The moving end of a cable chain has to be fixed to a gantry carriage, beside and above it. You design the link between them.

Datum: middle of the carriage's top face, x along the travel, y backward. The top is 80 x 50 mm, so its front edge is at y = -25. It has two M3 threads, 8.5 mm deep, at x = -34 and -14, y = -17.

The chain's end piece is 24 mm wide, centred on y = -39, with its underside at z = 12.5. Its floor is 1.8 mm thick and has holes for M3 x 8 screws at x = -24 and -15.

Nothing may pass x = ±40, because the carriage runs up to taller end blocks. Allow 10 N from the chain in any direction, reversing with every move at up to 500 mm/s. One per table, so 15 a year.

The chain lies in front of the carriage and 12.5 mm above its top, so the bracket is a foot with a wing. I mill it from one aluminium block in two set-ups, which keeps both seats parallel.

The foot is 30 x 14 mm and the full 12.5 mm high. Its two screws sit in counterbores 3.5 mm deep, so their heads stay below the chain's seat. M3 x 16 screws then enter the carriage by 7 mm.

The wing runs forward to y = -51, under the chain's whole width. Its thickness is set by the thread: the chain's screws reach 6.2 mm into it, so 6.5 mm uses them fully without letting them stick out. Strength follows easily, as 10 N at 15 mm from the foot gives 0.7 MPa.

In x the bracket spans -39 to -9, inside the carriage's end.

The model, in build123d:

```python
"""Chain bracket. Stands on the carriage and carries the cable chain's moving end."""

from build123d import *

Z = Vector(0, 0, 1)
PITCH = {3: 0.5, 4: 0.7, 5: 0.8, 10: 1.5}
CLEAR = {3: 3.4, 4: 4.5, 5: 5.5}
COUNTERBORE = {3: 6, 4: 8, 5: 10}
DRILL_POINT = 0.3  # height of a 118 degree point, in diameters
GANTRY_Y, GANTRY_Z = 465, 82
CARRIAGE_X = -75
CARRIAGE_H = 100
TRACK_Y = 426
TRACK_W = 24
TRACK_H = 15
TRACK_TOP = 152
TRACK_ENDS = (-105, -48)
TRACK_SCREWS, BRACKET_SCREWS = (6, 15), (-34, -14)
HOLES = []  # each hole that has been drawn, with its place, direction and sizes


def span(x, y, z, mode=Mode.ADD):
    """A block between two values of x, y and z."""
    with Locations((sum(x) / 2, sum(y) / 2, sum(z) / 2)):
        Box(*(abs(b - a) for a, b in (x, y, z)), mode=mode)


def turned(outline, points=((0, 0, 0),), way=Z, mode=Mode.ADD):
    """An outline of (radius, distance) revolved about an axis through each point."""
    solid = Solid.revolve(Face(Wire.make_polygon([(r, 0, z) for r, z in outline])), 360, Axis.Z)
    with Locations(*[Plane(p, z_dir=way) for p in points]):
        add(solid, mode=mode)


def hole(points, way, wall, **sizes):
    turned([(0, 0), *wall], points, way, Mode.SUBTRACT)
    HOLES.extend({"at": Vector(p), "way": way, **sizes} for p in points)


def bottom(d, depth, through):
    return [(d / 2, depth), (0, depth + (0 if through else DRILL_POINT * d))]


def tapped(points, way, m, depth, through=False, fine=None):
    pitch = fine or PITCH[m]
    core, deep = round(m - pitch, 2), depth + (0 if through else 3 * pitch)
    end = bottom(m, depth, True) if through else [(m / 2, depth), (core / 2, depth), *bottom(core, deep, False)]
    hole(points, way, [(m / 2, 0), *end], d=core, depth=deep, through=through, tap=m, tap_depth=depth, pitch=pitch)


def counterbored(points, way, m, depth, recess):
    d, wide = CLEAR[m], COUNTERBORE[m]
    hole(points, way, [(wide / 2, 0), (wide / 2, recess), (d / 2, recess), *bottom(d, depth, True)], d=d, depth=depth, through=True, recess=(wide, recess))


BRACKET_H, BRACKET_WING = TRACK_TOP - TRACK_H / 2 - GANTRY_Z - CARRIAGE_H / 2, 6.5

wide, front = (-39, -9), TRACK_Y - GANTRY_Y - TRACK_W / 2
with BuildPart() as p:
    span(wide, (-24, -10), (0, BRACKET_H))
    span(wide, (front, -24), (BRACKET_H - BRACKET_WING, BRACKET_H))
    counterbored([(x, -17, BRACKET_H) for x in BRACKET_SCREWS], -Z, 3, BRACKET_H, 3.5)
    tapped([(TRACK_ENDS[0] - CARRIAGE_X + x, TRACK_Y - GANTRY_Y, BRACKET_H) for x in TRACK_SCREWS], -Z, 3, BRACKET_WING, True)

result = p.part
```
